This cap closes one end of an air-filled float on an underwater vehicle. Measurements run from the tube's end, in mm.
- Tube: aluminium, 85 outside. Its mouth is 82.2 in diameter for 11.6, tapers over 2 to a bore of 81, and that seat runs to 21 deep.
- An M5 screw from the vehicle's cradle enters through a 5.5 hole in the tube wall, 8.5 from the end, and reaches 11 into the cap. It holds the float down.
- Seal: O-ring 76 x 2.5.
- Pressure: 20 bar, which pushes the cap onto the tube with 11.3 kN.
- The cap leads or trails in the water flow and takes knocks. Fresh and sea water.
- The joint is never opened again.
- 160 a year.

PVC does not corrode against the aluminium, bonds well and turns quickly from bar. The outside is a dome 21 mm high, for flow and knocks.

The spigot is 20 mm long and follows the tube's two diameters with 0.1 mm of play. Its groove has a 77 mm root, which leaves 2 mm for the 2.5 mm cord, a squeeze of 20 per cent. The groove lies inboard of the screw, so the screw hole may be wet.

A 48 mm hollow saves weight and leaves a 17 mm wall. The M5 hole, 13.8 mm deep, ends blind in it. Across the hollow the dome is at least 9.9 mm thick, so bending is about 1.24 · 2 · 24²/9.9² = 15 MPa.

The hardest place is the rim. 11.3 kN on the tube's 1.4 mm edge makes 31 MPa, more than half of what PVC stands. The bonded spigot shares that load, and a pressure test must confirm it.

The part in OpenSCAD (millimetres):

```openscad
// Float cap.

$fn = 192;

SCREW_M = 5;
SCREW_PITCH = 0.8;
SCREW_L = 12.5;
SPIGOT_PLAY = 0.1;
GROOVE_W = 3.1;

FLOAT_D = 85;
FLOAT_WALL = 2.5;
FLOAT_L = 430;
SADDLE_Y = 206.5;
FLOAT_BORE = FLOAT_D - 2 * FLOAT_WALL + 1;
FLOAT_MOUTH = [82.2, 11.6];  // diameter, depth
FLOAT_SPIGOT = 20;
FLOAT_SCREW_IN = FLOAT_L / 2 - SADDLE_Y;

eps = 0.2;

// Points of a counterclockwise arc from a to b, without a itself.
function arc(a, b, r, n = 24) =
    let (v = b - a,
         l = norm(v),
         c = (a + b) / 2 + [-v[1], v[0]] / l * sqrt(r * r - l * l / 4),
         start = atan2(a[1] - c[1], a[0] - c[0]),
         sweep = 2 * asin(l / 2 / r))
    [for (i = [1 : n])
        i == n ? b : c + r * [cos(start + sweep * i / n), sin(start + sweep * i / n)]];

// What a cap has inside such a tube, from its tip up to its shoulder.
function spigot(bore, length, mouth) = [
    for (p = [[bore - 1, -length],
              [bore, 1 - length],
              [bore, 0.2 - mouth[1]],
              [mouth[0], 0.2 - mouth[1]],
              [mouth[0], 0]])
        [(p[0] - SPIGOT_PLAY) / 2, p[1]]
];

// The half section of the turned piece.
module half_section() {
    difference() {
        polygon(concat(
            spigot(FLOAT_BORE, FLOAT_SPIGOT, FLOAT_MOUTH),
            [[FLOAT_D / 2, 0], [FLOAT_D / 2, 3]],
            arc([FLOAT_D / 2, 3], [33, 15], 16),
            arc([33, 15], [0, 21], 94),
            [[0, 8], [24, 8], [24, -FLOAT_SPIGOT]]  // hollow spigot
        ));
        // O-ring inboard of the screw
        translate([(FLOAT_BORE - 4) / 2, -17.1])
            square([10, GROOVE_W]);
    }
}

// Tapped hole, from the origin toward +z.
module tapped(m, pitch, length) {
    translate([0, 0, -eps]) {
        cylinder(d = m - pitch, h = round((length + 1.6 * pitch) * 10) / 10 + eps);
        cylinder(d = m, h = length + eps);
    }
}

module float_cap() {
    difference() {
        rotate_extrude()
            half_section();
        translate([(FLOAT_MOUTH[0] - SPIGOT_PLAY) / 2, 0, -FLOAT_SCREW_IN])
            rotate([0, -90, 0])
                tapped(SCREW_M, SCREW_PITCH, SCREW_L);
    }
}

float_cap();
```
